A part is needed between an outrunner motor and the plywood firewall of a drone's nacelle. All positions are from the motor's axis.

- Motor: 52 mm across, four M3 threads on a 25 x 25 mm square in its base, 6.5 mm deep.
- Firewall: four M3 nuts on a 34 mm radius, on the same diagonals as the motor's threads.
- The firewall has cooling openings above and below (26 wide x 17 high, centred at 32 mm) and at both sides (9 wide x 22 high, centred at 36.5 mm). They must stay open, since motor leads and air pass there.
- Thrust is 45 N, torque up to 0.95 N m.
- The motor must come off from the front, together with this part, through the nacelle's round mouth, which is 81 mm across inside.
- Outdoors, dry. Two per aircraft, 200 a year.

Both sets of screws lie on the diagonals and the air openings lie between them, so the plate is a cross. A full disc out to the 34 mm screws would cover the openings.

Each arm is 12 mm wide, and the cross measures 80 mm from tip to tip. It passes the nacelle's mouth with 0.5 mm to spare all round, so the arms can't be longer. The outer screws stand 8 mm outside the motor's edge, where a key reaches them from the front.

The motor is screwed to the plate first, from behind. Those four holes are countersunk, so the heads sink in and the plate lies flat on the firewall. This sets the thickness: a head takes 1.7 mm, and 3 mm leaves 1.3 mm of straight hole under it.

Strength is no issue. Each arm carries 11 N at a lever of 16 mm, which is under 25 MPa even at the countersunk hole. 6061-T6 sheet is laser-cut, drilled in a jig and anodised. The middle has a 12 mm hole.

The part in FreeCAD (millimetres):

```python
"""Motor mount."""

import FreeCAD as App
import Part
from FreeCAD import Vector
from math import cos, radians, sin, sqrt

MOTOR_PATTERN = 25
MOUNT_R = 34
MOUNT_THICK = 3
CLEAR_M3 = 3.4
COUNTERSINK = 6.8

HUB_R = 16
ARM_R = 6  # half the arm width
BORE_R = 6


def mount_bolts():
    return [(MOUNT_R * cos(radians(a)), MOUNT_R * sin(radians(a))) for a in (45, 135, 225, 315)]


def motor_bolts():
    return [(x * MOTOR_PATTERN / 2, y * MOTOR_PATTERN / 2) for x in (-1, 1) for y in (-1, 1)]


def arm_point(angle, along, across):
    """Point given along and across an arm that leaves the centre at angle."""
    c, s = cos(radians(angle)), sin(radians(angle))
    return Vector(along * c - across * s, along * s + across * c, 0)


# Outline: four round-ended arms joined by arcs of the hub
root = sqrt(HUB_R**2 - ARM_R**2)
edges = []
for angle in (45, 135, 225, 315):
    p1 = arm_point(angle, root, -ARM_R)
    p2 = arm_point(angle, MOUNT_R, -ARM_R)
    tip = arm_point(angle, MOUNT_R + ARM_R, 0)
    p3 = arm_point(angle, MOUNT_R, ARM_R)
    p4 = arm_point(angle, root, ARM_R)
    hub_mid = arm_point(angle + 45, HUB_R, 0)
    next_p1 = arm_point(angle + 90, root, -ARM_R)
    edges += [
        Part.LineSegment(p1, p2).toShape(),
        Part.Arc(p2, tip, p3).toShape(),
        Part.LineSegment(p3, p4).toShape(),
        Part.Arc(p4, hub_mid, next_p1).toShape(),
    ]

mount = Part.Face(Part.Wire(edges)).extrude(Vector(0, 0, MOUNT_THICK))

holes = [Part.makeCylinder(BORE_R, MOUNT_THICK)]
for x, y in mount_bolts() + motor_bolts():
    holes.append(Part.makeCylinder(CLEAR_M3 / 2, MOUNT_THICK, Vector(x, y, 0)))
mount = mount.cut(holes)

# 90 degree countersinks: as deep as the radius grows
sink_depth = (COUNTERSINK - CLEAR_M3) / 2
sinks = [
    Part.makeCone(CLEAR_M3 / 2, COUNTERSINK / 2, sink_depth, Vector(x, y, MOUNT_THICK - sink_depth))
    for x, y in motor_bolts()
]
mount = mount.cut(sinks)

result = mount
Part.show(result)
```
